The thumb of a cord-driven prosthetic hand has to meet the index finger exactly, and no two hands are strung quite alike. I want the fixed end of the thumb's cord to be adjustable by at least 2 mm each way, from outside, with a hand tool and the cord in place.

What's there: a round well, 6.5 mm across, with an M2.5 brass insert in its floor, 4 mm long. Below the insert's outer face a straight 3.1 mm hole goes on to 8.3 mm depth, where the cord comes round a bend. The cord is a 0.8 mm braid, pulls up to 72 N inward, and can end in a knot. The well is open to rain. One per hand, 300 a year.

A hollow screw does this: the cord passes through it and is knotted behind the head, so turning the screw moves the knot. It is turned from 3.5 mm hexagon bar in 303 stainless. The bar's own flats form the head, 2 mm high, and a slim nut driver fits over it in the 6.5 mm well without touching the cord.

The shank is 8 mm long and starts with its head 2.5 mm off the insert. Screwed right in, it still ends 0.3 mm short of the hole's end. Backed out by 2.5 mm, it keeps nearly 3 mm in the thread. With its head off the insert the screw clamps on nothing, so it goes in with weak thread lock, which keeps it where it is set and still lets the nut driver turn it.

The bore is 1.25 mm for the 0.8 mm cord, and its inner mouth is opened by 0.15 mm all round so that the braid doesn't run over a sharp edge. The outer mouth is opened by the same 0.15 mm all round, because the knot is pulled against it with the full 72 N, and a sharp edge there can cut the braid. With a thread root of about 1.95 mm, some 1.75 mm² of steel remains: 72 N gives 41 MPa.

The model, in CadQuery:

```python
"""Cord adjuster. The origin is under the head, and Z runs along the shank to its inner end. Fitted with weak thread lock."""

import math

import cadquery as cq

LEAD_IN = 0.3
CORD_HOLE_D = 1.25
CORD_HOLE_EDGE = 0.15
ADJUSTER_D = 2.5
ADJUSTER_L = 8
ADJUSTER_AF = 3.5
ADJUSTER_HEAD = 2

head = (
    cq.Workplane("XY")
    .polygon(6, ADJUSTER_AF / math.cos(math.pi / 6))
    .extrude(-ADJUSTER_HEAD)
)

screw = (
    cq.Workplane("XY")
    .circle(ADJUSTER_D / 2)
    .extrude(ADJUSTER_L)
    .faces(">Z")
    .edges()
    .chamfer(LEAD_IN)
    .union(head)
    .faces(">Z")
    .workplane(origin=(0, 0, ADJUSTER_L))
    .cskHole(CORD_HOLE_D, CORD_HOLE_D + 2 * CORD_HOLE_EDGE, 90)
    .faces("<Z")
    .edges("%CIRCLE")
    .chamfer(CORD_HOLE_EDGE)  # the outer mouth, on which the knot bears
)

result = screw
```
